Locking clamp pliers need a moving jaw that reaches round a workpiece and presses a swivelling pad on it with 2 kN. Measured from its main pivot (7 mm rivet, 8.5 kN, between cheeks 7.4 mm apart), with x rearward and y toward the other jaw, the pad's 4.5 mm rivet is at (-113, -5.5), the handle's 6 mm rivet, which pushes with 7.4 kN, at (-8, -37), and the hook of a 0.9 mm wire return spring at about (-1, -19). The pad's flat back lies 9.46 mm from its rivet and must tilt at least 25° each way, the clamping plane is at y = 6 with a 35 mm lip to be cleared below it, a neighbour in front of and above the main pivot leaves 11.5 mm of free radius round it, and the inside of the fixed handle's back, about 14.7 mm above the pivot where the jaw meets it, must stop the jaw just past its widest opening of 55°; 60,000 a year, for workshop use.

The load goes round a deep C, so I forge the jaw from 42CrMo4, harden it to 46 HRC and grind it to 7 mm, leaving 0.2 mm a side between the cheeks. The worst section is at the heel, where the arm turns up to the pivots and is about 20 mm deep: 2000 N × 83 mm / 457 mm³ = 363 MPa. The 8 mm inside corner raises this to about 600 MPa, still under half the yield of about 1300 MPa at 46 HRC.

Round the main pivot the edge keeps a 10.5 mm radius. This leaves 6.9 mm of steel beside the hole and still clears the neighbour. Behind the pivot a spur reaches 17.7 mm out and meets the handle's back at about 61°.

The tip is a 9.4 mm radius about the pad's rivet, with flanks at 33° that stop the tilt. Its hole is 5.3 mm for a 4.5 mm rivet, so the nose takes the clamping force and the rivet does not. The spring's eye sits in a lug thinned to 3 mm, which the hook can pass round. Shallow recesses mark both faces.

CAD program (FreeCAD, mm):

```python
"""Moving jaw.

The main pivot is at A, 6 mm below the origin. y = 0 is the clamping plane, in which the pliers' screw has its axis; z = 0 is the jaw's middle plane.
"""

import FreeCAD as App
import Part
from FreeCAD import Vector
from math import atan2, copysign, cos, pi, radians, remainder, sin, tan

A = (0, -6)  # moving jaw in the fixed handle
B = (-8, -43)  # moving handle on the jaw
EYE, EYE_D = (-1.2, -25.2), 3  # for the spring
PAD_X, PAD_Y = -113, 11.5  # pad rivets, on both sides of the screw's axis
PLAY = 0.2  # on a rivet's shank, and on each side of a jaw
JAW_T, JAW_DRAFT, JAW_EDGE = 7, 5, 1.2
JAW_STOCK, TRIM_LAND = 0.25, 3  # ground off each face; left square where the flash is sheared off
BRAZE_GAP = 0.05
FIXED_JAW_T = JAW_T + 2 * (PLAY - BRAZE_GAP)  # fills the channel in which the moving jaw runs
NOSE_R, TILT, FLARE = 9.4, 33, 11.6  # the nose bears on the pad's back and its flanks stop the tilt
NOSE_Y = PAD_Y - NOSE_R / cos(radians(TILT))
FLARE_Y = NOSE_Y + FLARE * tan(radians(TILT))
ARM_OUTSIDE = [(PAD_X, NOSE_Y, NOSE_R), (PAD_X - FLARE, FLARE_Y, 2), (-118, 22, 25), (-117.6, 59.7, 17), (-80, 66.3, 200)]
ARM_INSIDE = [(-72, 46.5, 200), (-98.5, 42.8, 8), (-103.5, 29, 25), (-103.6, 17, 20), (PAD_X + FLARE, FLARE_Y, 2)]
BOSS_R = 10.5  # round A, 1.5 rivet diameters; 1 mm inside the radius that the neighbour leaves free
SPUR = (20, -9, 2.5)  # meets the fixed handle's back just beyond the widest setting
MOVING_ROOT = [(-26.5, -68, 13), (-20.5, -51, 7), (0, -49.5, 6.5), (-2.5, -31.5, 2), (-6.2, -25, 3), (9, -13, 20), SPUR,
               (-6, 12.7, BOSS_R), (-11, -6.5, 4), (-22.5, -9.5, 15), (-33, -25, 30), (-39, -47.8, 8)]  # round the pivots
LUG, LUG_T = [(-9, -37, 2), (4.3, -26.7, 5), (2, -16, 2), (-9, -16, 2)], 3  # carries the spring's eye
RECESS = [(-22.3, -25.2, 1.5), (-10, -34.5, 1), (-16, -40.3, 6), (-22, -42.3, 6), (-28, -47.7, 1.5)]
RECESS_DEPTH, RECESS_DRAFT = 0.6, 30
FRAME_T = 2.5
GAP = JAW_T / 2 + PLAY  # half the room between the cheeks
CHEEK = GAP + FRAME_T
SHEET = 2
EAR_W = GAP + SHEET
PAD_T = 2
PAD_CHEEK = FIXED_JAW_T / 2 + PLAY + PAD_T
MAIN_RIVET = (7, 10.5, 2.2, 2 * CHEEK)
HANDLE_RIVET = (6, 8.2, 1.9, 2 * EAR_W)
PAD_RIVET = (4.5, 7.2, 1.8, 2 * PAD_CHEEK)
NOSE_HOLE = PAD_RIVET[0] + 0.8  # the pad floats on its rivet, so that the nose takes the load
MOVING_JAW_HOLES = [(A, MAIN_RIVET[0] + PLAY), (B, HANDLE_RIVET[0] + PLAY), (EYE, EYE_D), ((PAD_X, -PAD_Y), NOSE_HOLE)]


def outline(corners, z, inset=0):
    """A closed wire at height z from corners (x, y, radius), drawn anticlockwise and moved inwards by inset."""
    if sum(a[0] * b[1] - b[0] * a[1] for a, b in zip(corners, corners[1:] + corners[:1])) < 0:
        corners = corners[::-1]
    arcs = []
    for (x0, y0, _), (x, y, r), (x1, y1, _) in zip(corners[-1:] + corners[:-1], corners, corners[1:] + corners[:1]):
        a, b = atan2(y - y0, x - x0), atan2(y1 - y, x1 - x)  # headings before and after the corner
        turn = remainder(b - a, 2 * pi)
        nx, ny = -sin(a + turn / 2), cos(a + turn / 2)  # the corner's bisector, to the left
        x += inset / cos(turn / 2) * nx
        y += inset / cos(turn / 2) * ny
        r -= copysign(inset, turn)
        t = r * tan(abs(turn) / 2)
        m = copysign(r, turn) * (1 / cos(turn / 2) - 1)
        arcs.append((Vector(x - t * cos(a), y - t * sin(a), z), Vector(x + m * nx, y + m * ny, z),
                     Vector(x + t * cos(b), y + t * sin(b), z)))
    edges = []
    for (start, middle, end), following in zip(arcs, arcs[1:] + arcs[:1]):
        edges.append(Part.Arc(start, middle, end).toShape())
        edges.append(Part.LineSegment(end, following[0]).toShape())
    return Part.Wire(edges)


def tapered(corners, z, height, angle):
    """A solid that stands on the outline at z and narrows upwards."""
    foot = outline(corners, z)
    top = outline(corners, z + height, height * tan(radians(angle)))
    return Part.makeLoft([foot, top], True, True)


def mirrored(shape):
    return shape.mirror(Vector(0, 0, 0), Vector(0, 0, 1))


def forging(corners, thickness, edge=JAW_EDGE, land=TRIM_LAND):
    """A flat forging, parted in its middle plane, with draft and round edges."""
    half = tapered(corners, land / 2, (thickness - land) / 2, JAW_DRAFT)
    top = max(half.Faces, key=lambda face: face.CenterOfMass.z)
    half = half.makeFillet(edge, top.Edges)
    middle = Part.Face(outline(corners, -land / 2)).extrude(Vector(0, 0, land))
    return middle.fuse(half).fuse(mirrored(half))


def c_arm(root, side):
    """The outline of the jaw on that side of the screw's axis."""
    outside, inside = ([(x, side * y, r) for x, y, r in edge] for edge in (ARM_OUTSIDE, ARM_INSIDE))
    return outside + root + inside


def moving_jaw_forging():
    jaw = forging(c_arm(MOVING_ROOT, -1), JAW_T + 2 * JAW_STOCK)
    jaw = jaw.fuse(forging(LUG, LUG_T, 1, 0.5))
    recess = tapered(RECESS, -JAW_T / 2 - JAW_STOCK, RECESS_DEPTH + JAW_STOCK, RECESS_DRAFT)
    return jaw.cut(recess).cut(mirrored(recess))


jaw = moving_jaw_forging().common(Part.makeBox(300, 300, JAW_T, Vector(-150, -150, -JAW_T / 2)))
for (x, y), d in MOVING_JAW_HOLES:
    jaw = jaw.cut(Part.makeCylinder(d / 2, 2 * JAW_T, Vector(x, y, -JAW_T)))

result = jaw.removeSplitter()
Part.show(result)
```
